The rear cap seals the back of a 65 mm thruster in sea water at 10 m, carries its rear bearing, and can hold the whole thruster on a strut plate by four M4 screws on a 40 mm circle, at 45° and every 90°. Take the tube's rear end as datum, forward positive. The tube has a 62 mm bore, 12 mm deep. A 608 bearing (8 x 22 x 7) lies from 0.5 to 7.5 mm and must slide; behind it come a wave washer 1.2 mm high and a 0.5 mm shim. Magnets may have drawn the bearing 0.6 mm aside before the cap goes on. Windings come down to 9.5 mm, within radius 26 mm. Four M3 tie screws arrive at radius 27.3 mm, at 50, 130, 210 and 330°, with their tips at 2 mm, and pull 4.5 kN together. Thrust is 200 N and torque 3.7 N m. Quantity: 3,000 a year.

No screw may open a way for water, so every thread in this cap is blind. It is turned from 6061-T6 bar, milled, tapped and anodised.

- A 4 mm flange bears on the tube. The spigot is 61.94 mm across, with a groove 1.17 mm deep for a 1.5 mm O-ring.
- The spigot ends in a thin skirt, 11.5 mm from the flange. It finds the tube's bore 4.5 mm before the bearing reaches its seat, so the cap is already centred. A 1 mm chamfer then catches a bearing that lies 0.6 mm aside.
- The seat is 22.02 mm, so the wave washer can slide the bearing. Its floor is 2.8 mm thick.
- Four pockets, 8 mm deep, save mass and leave ribs from the bearing seat to the rim. The strut screws go into these ribs, with 7 mm of thread.
- The tie screws find about 5 mm of thread.

The part in CadQuery (millimetres):

```python
"""Rear cap. z = 0 is the thruster's rear face."""

import math
import cadquery as cq

BODY_D = 65
RIM_CHAMFER, EDGE, LEAD_IN, TAP_MOUTH = 0.8, 0.3, 0.5, 0.4
PLAY = 0.06  # comes off each spigot
GLAND_DEPTH, GLAND_W = 1.2, 2.1  # a fifth of squeeze
SCREW_D = 4
SCREW_PITCH = 0.7
REAR_FLANGE, REAR_PLUG_L = 4, 11.5  # the plug finds its bore 4.5 before the rear bearing meets its seat
SOCKET_D = 62
SPIGOT_D = SOCKET_D - PLAY
PLUG_GLAND = 1.9  # from a plug's shoulder to its O-ring groove
TIE_R, TIE_ANGLES = 27.3, (50, 130, 210, 330)
TIE_D = 3
TIE_PITCH = 0.5
TIE_THREAD = 7
TIE_DRILL = 8.2
REAR_BEARING = (8, 22, 7, 12.5)  # ISO 15 608
REAR_FLOAT = 0.02  # a G7 seat, in which the wave washer can slide the 608
REAR_T, SKIRT_D, SEAT_MOUTH = 11.5, 59.5, 1  # the mouth catches the rear bearing where the magnets have drawn it 0.6 aside
WAVE_H = 1.2
SHIM = (21.9, 16, 0.5)  # DIN 988; keeps the wave washer off the aluminium, and is chosen to set its height
POCKET_R, POCKET_W, POCKET_ARC, POCKET_DEPTH = 21, 12, 26, 8  # leave four ribs round the rear bearing
MOUNT_PCD, MOUNT_COUNT, MOUNT_ANGLE, MOUNT_THREAD, MOUNT_DRILL = 40, 4, 45, 7, 9.2  # M4 for the strut


def tan(degrees):
    return math.tan(math.radians(degrees))


def polar(r, angle):
    return r * math.cos(math.radians(angle)), r * math.sin(math.radians(angle))


def turned(points):
    """A turned piece, from (diameter, z) corners."""
    return cq.Workplane("XZ").polyline([(d / 2, z) for d, z in points]).close().revolve(360, (0, 0, 0), (0, 1, 0))


def drill_point(d):
    return d / 2 / tan(70)


def tapped_hole(d, pitch, thread, drilled):
    """A blind, countersunk hole that goes down from z = 0."""
    core = d - pitch
    return turned([(0, 0), (d + 2 * TAP_MOUTH, 0), (d, -TAP_MOUTH), (d, -thread), (core, -thread), (core, -drilled),
                   (0, -drilled - drill_point(core))])


def plug(shoulder, way, length):
    """The outside of a cap's spigot, with its O-ring groove, from the flange's rim on."""
    floor = SOCKET_D - 2 * GLAND_DEPTH
    steps = [(BODY_D, -EDGE), (BODY_D - 2 * EDGE, 0), (SPIGOT_D, 0), (SPIGOT_D, PLUG_GLAND), (floor, PLUG_GLAND), (floor, PLUG_GLAND + GLAND_W),
             (SPIGOT_D, PLUG_GLAND + GLAND_W), (SPIGOT_D, length - LEAD_IN), (SPIGOT_D - 2 * LEAD_IN, length)]
    return [(d, shoulder + way * z) for d, z in steps]


seat, end = REAR_BEARING[1] + REAR_FLOAT, REAR_FLANGE + REAR_PLUG_L
floor = REAR_T - REAR_BEARING[2] - WAVE_H - SHIM[2]
mount_hole = tapped_hole(SCREW_D, SCREW_PITCH, MOUNT_THREAD, MOUNT_DRILL).rotate((0, 0, 0), (1, 0, 0), 180)
tie_hole = tapped_hole(TIE_D, TIE_PITCH, TIE_THREAD, TIE_DRILL)

inner, outer, half_arc = POCKET_R - POCKET_W / 2, POCKET_R + POCKET_W / 2, POCKET_ARC / 2
pocket = (
    cq.Workplane("XY")
    .moveTo(*polar(outer, -half_arc))
    .threePointArc(polar(outer, 0), polar(outer, half_arc))
    .tangentArcPoint(polar(inner, half_arc), relative=False)
    .threePointArc(polar(inner, 0), polar(inner, -half_arc))
    .tangentArcPoint(polar(outer, -half_arc), relative=False)
    .close()
    .extrude(-POCKET_DEPTH)
)

top = cq.Workplane("XY", origin=(0, 0, REAR_T))
pockets = top.polarArray(0, 0, 360, MOUNT_COUNT).eachpoint(lambda loc: pocket.val().moved(loc), True)
tie_holes = top.pushPoints([polar(TIE_R, a) for a in TIE_ANGLES]).eachpoint(lambda loc: tie_hole.val().moved(loc), True)
mount_holes = (
    cq.Workplane("XY")
    .polarArray(MOUNT_PCD / 2, MOUNT_ANGLE, 360, MOUNT_COUNT)
    .eachpoint(lambda loc: mount_hole.val().moved(loc), True)
)

result = (
    turned([(0, 0), (BODY_D - 2 * RIM_CHAMFER, 0), (BODY_D, RIM_CHAMFER), *plug(REAR_FLANGE, 1, REAR_PLUG_L), (SKIRT_D, end), (SKIRT_D, REAR_T),
            (seat + 2 * SEAT_MOUTH, REAR_T), (seat, REAR_T - SEAT_MOUTH), (seat, floor), (0, floor)])
    .cut(pockets)
    .cut(tie_holes)
    .cut(mount_holes)
)
```
